Design the lower half of a connecting rod that rocks a chopping arm 353 times a minute.

Datum is the end face of the crank strap, which has an M12 thread 21 mm deep. On that face lies a 3 mm washer, and on it stands a die spring of 16.5 mm bore that surrounds your part. The spring pushes up a sliding block, whose underside rests 264.5 mm above the datum and whose hole is 14.5 mm. Nuts above the block can set it up to 8 mm higher or lower. If the blade meets a bone, the block comes down by up to 70 mm. Your part must leave it 74 mm, then stop it.

A 13.8 mm stem continues upward through the block; its M10 stud, 18 mm long, screws into your part. After a bone the block springs back up, and the stem then pulls your part with an estimated 4 kN. It runs up through an opening in the cabinet's deck into a hollow bust, which is open where the arms pass out, so damp can reach it. We need 400 a year.

Spring bore and block travel settle most of it. Bright C45 bar of 16 mm leaves 0.25 mm all round inside the spring and guides it. The rod ends at 264.5 - 8 - 74 = 182.5 mm, and its flat top is wider than the block's 14.5 mm hole, so it is the stop.

The 8 mm is for a block set low. If the rod ended at 190.5 mm, a block set 8 mm down would have only 66 mm, 4 mm less than a bone may need, and the crank would then drive the blade into the bone with no spring between. With the rod's end at 182.5 mm it has its 74 mm, and a block in the middle of its setting has 82 mm. The stem starts from the rod's top, so its designer is asked to make its plain part 8 mm longer, which keeps the nuts' thread where it is.

A block set that low also squeezes the spring harder. The blue die spring is 305 mm long when free and 253.5 mm as fitted, so a full 70 mm stroke squeezes it by 121.5 mm in all, where 37.5%, or 114 mm, is allowed. It can then shorten or break early. On a machine set so, the spring is checked at each service and changed once it has shortened.

The top's outer edge has a 0.4 mm chamfer. The spring's upper coils have 1.35 mm of play round the stem and must pass down over that edge, where they could catch if it were sharp. The chamfer leaves the stop 0.35 mm wide all round. But a coil that lies against the stem overlaps the edge by 1.1 mm, too much for the chamfer alone. So the block's designer is asked for a rim under the block, 3 mm high and 32 mm inside, which keeps the top of the 31.5 mm spring central; the chamfer then leads the coils over.

The lower end is turned to an M12 stud 18 mm long. Its thread relief, 9.4 mm across, is the thinnest section: 4,000 N / 69 mm² = 58 MPa. The top is tapped M10, 21 mm deep, which leaves a 3 mm wall and about 33 MPa.

Two flats, 13 mm across and 10 to 26 mm up, take a spanner before washer and spring go on. The bar's own surface is good enough, so only the ends are turned and the flats milled. Blackening protects it only while it is kept oiled, so it is oiled when fitted and at each service.

The model, in FreeCAD:

```python
"""Push rod. Guides the spring, and its top is the lower stop of the sliding block (the swivel); it is tightened into the strap by its flats."""

import FreeCAD as App
import Part
from FreeCAD import Vector
from math import atan2, cos, degrees, hypot, radians, sin

PITCH = {4: 0.7, 5: 0.8, 6: 1, 8: 1.25, 10: 1.5, 12: 1.75, 14: 2, 16: 2}      # ISO 261 coarse threads
FRAME_Z = 120
LEG = 40
WEB = 5
SHELF_Z = FRAME_Z + WEB + LEG
BEARER_H = 70
PIVOT_Z = 607
ARMS = {"left": (116, 0, 6), "right": (90, 108, 20)}      # pivot x, y, and the bend toward the left
ARM_RAKE = 3.5
TAIL = 205
HORN_H = 107
BLOCK_H = 42.9
THROW = 35
CRANK_X = 317
CRANK_Z = SHELF_Z + BEARER_H + BLOCK_H
STRAP_REACH = 104
ROD_TRAVEL = 2 * THROW + 4
ROD_SETTING = 8      # the nuts set the swivel this far each way
ROD_EDGE = 0.4       # leads the spring's coils over the rod's top
PUSH_ROD_D, PUSH_ROD_THREAD, PUSH_ROD_STUD, PUSH_ROD_FLATS, PUSH_ROD_FLAT_Z = 16, 12, 18, 13, (10, 26)
STEM_THREAD = 10
STEM_TAP_DEPTH = 21
SWIVEL_W = 40
TAIL_REACH, TAIL_RISE = hypot(TAIL, HORN_H), degrees(atan2(HORN_H, TAIL)) - ARM_RAKE      # the rise is over the level, with the edge on the board


def tail_eye(side, lift):
    """x and z of the boss on an arm's tail, with its blade raised by lift."""
    turn = radians(TAIL_RISE - lift)
    return ARMS[side][0] + TAIL_REACH * cos(turn), PIVOT_Z + TAIL_REACH * sin(turn)


def rod_length(side):
    """Set so that the edge is on the board at dead centre."""
    x, z = tail_eye(side, 0)
    return hypot(x - CRANK_X, z - CRANK_Z) - THROW


def between(a, b, t):
    return [p + (q - p) * t for p, q in zip(a, b)]


def corners(profile):
    """A turned outline as (radius, z), from (diameter, z) or (diameter, z, chamfer)."""
    points, out = [(p[0] / 2, p[1]) for p in profile], []
    for k, (here, given) in enumerate(zip(points, profile)):
        if len(given) == 2:
            out.append(here)
            continue
        for other in (points[k - 1], points[(k + 1) % len(points)]):
            out.append(tuple(between(here, other, given[2] / hypot(other[0] - here[0], other[1] - here[1]))))
    return out


def half_section(profile):
    """The face that revolves about Z into a turned piece."""
    points = [Vector(r, 0, z) for r, z in corners(profile)]
    return Part.Face(Part.makePolygon(points + points[:1]))


def drill_depth(thread, depth):
    return depth + 3 * PITCH[thread]


def tapped_hole(thread, depth):
    """The room of a blind tapped hole, from z = 0 down, with its drill's point."""
    core, floor = round(thread - PITCH[thread] + 0.01, 1), -drill_depth(thread, depth)
    section = half_section([(0, 0), (thread, 0), (thread, -depth), (core, -depth), (core, floor), (0, floor - 0.3 * core)])
    return section.revolve(Vector(0, 0, 0), Vector(0, 0, 1), 360)


RELIEF_W = 3


def stud_profile(thread, shoulder, length):
    """A threaded end from its shoulder outward, with a DIN 76 relief; length is negative for an end at -Z."""
    way, relief = length / abs(length), thread - 1.5 * PITCH[thread]
    return [(relief, shoulder), (relief, shoulder + way * RELIEF_W), (thread, shoulder + way * RELIEF_W), (thread, shoulder + length, PITCH[thread] * 0.8), (0, shoulder + length)]


SWIVEL_Z = min(rod_length(side) for side in ARMS) - STRAP_REACH - SWIVEL_W / 2
ROD_STOP_Z = SWIVEL_Z - ROD_SETTING - ROD_TRAVEL      # a swivel set low still has its whole travel
PUSH_ROD_PROFILE = [*stud_profile(PUSH_ROD_THREAD, 0, -PUSH_ROD_STUD)[::-1], (PUSH_ROD_D, 0), (PUSH_ROD_D, ROD_STOP_Z, ROD_EDGE), (0, ROD_STOP_Z)]

rod = half_section(PUSH_ROD_PROFILE).revolve(Vector(0, 0, 0), Vector(0, 0, 1), 360)
for x in (PUSH_ROD_FLATS / 2, -PUSH_ROD_FLATS / 2 - PUSH_ROD_D):
    rod = rod.cut(Part.makeBox(PUSH_ROD_D, PUSH_ROD_D, PUSH_ROD_FLAT_Z[1] - PUSH_ROD_FLAT_Z[0], Vector(x, -PUSH_ROD_D / 2, PUSH_ROD_FLAT_Z[0])))
rod = rod.cut(tapped_hole(STEM_THREAD, STEM_TAP_DEPTH).translated(Vector(0, 0, ROD_STOP_Z)))

result = rod
Part.show(result)
```
